- Aligns the two halves of a toothed elbow joint, and passes on the pull of the cam lever that closes it.
- Datum: the joint's plane.
- Lower half, aluminium: bore 20 mm, 20 mm deep, then an M10 thread 17 mm deep.
- Upper half, aluminium: bore 20 mm, 36 mm deep; it turns on the pin and lifts 1 mm to free the teeth.
- Cam lever: its M6 stud comes down from above and ends 25 mm above the datum.
- Load: 19 N m of bending at the joint, from the limb.
- Turned by hand, unlubricated, wiped with disinfectant.
- The pin stays in the lower half for good.
- 200 a year.

When the cam is open, this pin alone keeps the forearm in line. I give it the full 20 mm bore, less 0.08 mm so that it turns freely. At the joint it is solid, and 19 N m stress it to about 25 N/mm². Stainless 303 turns well, doesn't rust under disinfectant, and runs dry against aluminium at this slow, occasional use.

The journal stands 34 mm above the joint, 2 mm short of the bore's end, so it never holds the teeth apart. Below, its shoulder seats at 20 mm and an M10 stud, 15 mm long, goes into the aluminium. The undercut behind the stud is 7.8 mm, or 48 mm², more than twice the section of the cam's M6 thread, so the pin isn't the weak link.

The top has an M6 thread 16 mm deep, of which the cam's stud fills 9, and two flats 17 mm across for the spanner that tightens the pin. The M10 stud goes in with thread locker, because the upper half drags on the pin each time the elbow is turned.

The part in FreeCAD (millimetres):

```python
"""Elbow pin. z points up to the cam lever, and z = 0 lies 53 mm above the joint's plane, which is at ELBOW_JOINT."""

import FreeCAD as App
import Part
from FreeCAD import Vector

PITCH = {2: 0.4, 3: 0.5, 4: 0.7, 5: 0.8, 6: 1.0, 8: 1.25, 10: 1.5, 12: 1.75}
TAP_DRILL = {2: 1.6, 3: 2.5, 4: 3.3, 5: 4.2, 6: 5.0, 8: 6.8, 10: 8.5, 12: 10.2}
PILOT_PITCHES = 3  # a blind hole is drilled so many pitches deeper than its thread
LEAD_IN = 0.5  # the chamfer on what is put together
ELBOW_JOINT = -53
SPIGOT_D = 20
SPIGOT_L = 34
SPIGOT_THREAD = 16
SPIGOT_FLATS = 17
SPIGOT_FLAT_L = 7
SPIGOT_SEAT = 20
SPIGOT_STUD_L = 15
SPIGOT_RELIEF_D = 7.8
SPIGOT_RELIEF_W = 2.5


def profile(*corners):
    """A turned piece's half section from corners (diameter, z) or (diameter, z, chamfer), as points (radius, 0, z)."""
    plain, points = [Vector(c[0] / 2, 0, c[1]) for c in corners], []
    for k, corner in enumerate(corners):
        beside = (plain[k - 1], plain[(k + 1) % len(plain)])
        points += [plain[k] + (p - plain[k]).normalize() * corner[2] for p in beside] if len(corner) > 2 else [plain[k]]
    return points


def turned(points):
    half = Part.Face(Part.makePolygon(points + points[:1]))
    return half.revolve(Vector(0, 0, 0), Vector(0, 0, 1), 360)


def rod(d, z0, z1):
    return Part.makeCylinder(d / 2, abs(z1 - z0), Vector(0, 0, min(z0, z1)))


def tapped(size, depth, top):
    """A blind thread that goes down from z = top, with its deeper pilot hole, as a solid to cut away."""
    thread = rod(size, top, top - depth)
    pilot = rod(TAP_DRILL[size], top, top - depth - PILOT_PITCHES * PITCH[size])
    return thread.fuse(pilot).removeSplitter()


SPIGOT_ROOT, SPIGOT_TOP = ELBOW_JOINT - SPIGOT_SEAT, ELBOW_JOINT + SPIGOT_L
ELBOW_PIN_PROFILE = profile((0, SPIGOT_ROOT - SPIGOT_STUD_L), (10, SPIGOT_ROOT - SPIGOT_STUD_L, 1), (10, SPIGOT_ROOT - SPIGOT_RELIEF_W), (SPIGOT_RELIEF_D, SPIGOT_ROOT - SPIGOT_RELIEF_W),
                            (SPIGOT_RELIEF_D, SPIGOT_ROOT), (SPIGOT_D - 0.08, SPIGOT_ROOT, LEAD_IN), (SPIGOT_D - 0.08, SPIGOT_TOP, 1), (0, SPIGOT_TOP))

pin = turned(ELBOW_PIN_PROFILE)
pin = pin.cut(tapped(6, SPIGOT_THREAD, SPIGOT_TOP))
for y in (SPIGOT_FLATS / 2, -SPIGOT_FLATS / 2 - SPIGOT_D):
    pin = pin.cut(Part.makeBox(SPIGOT_D, SPIGOT_D, SPIGOT_FLAT_L, Vector(-SPIGOT_D / 2, y, SPIGOT_TOP - SPIGOT_FLAT_L)))

result = pin.removeSplitter()
Part.show(result)
```
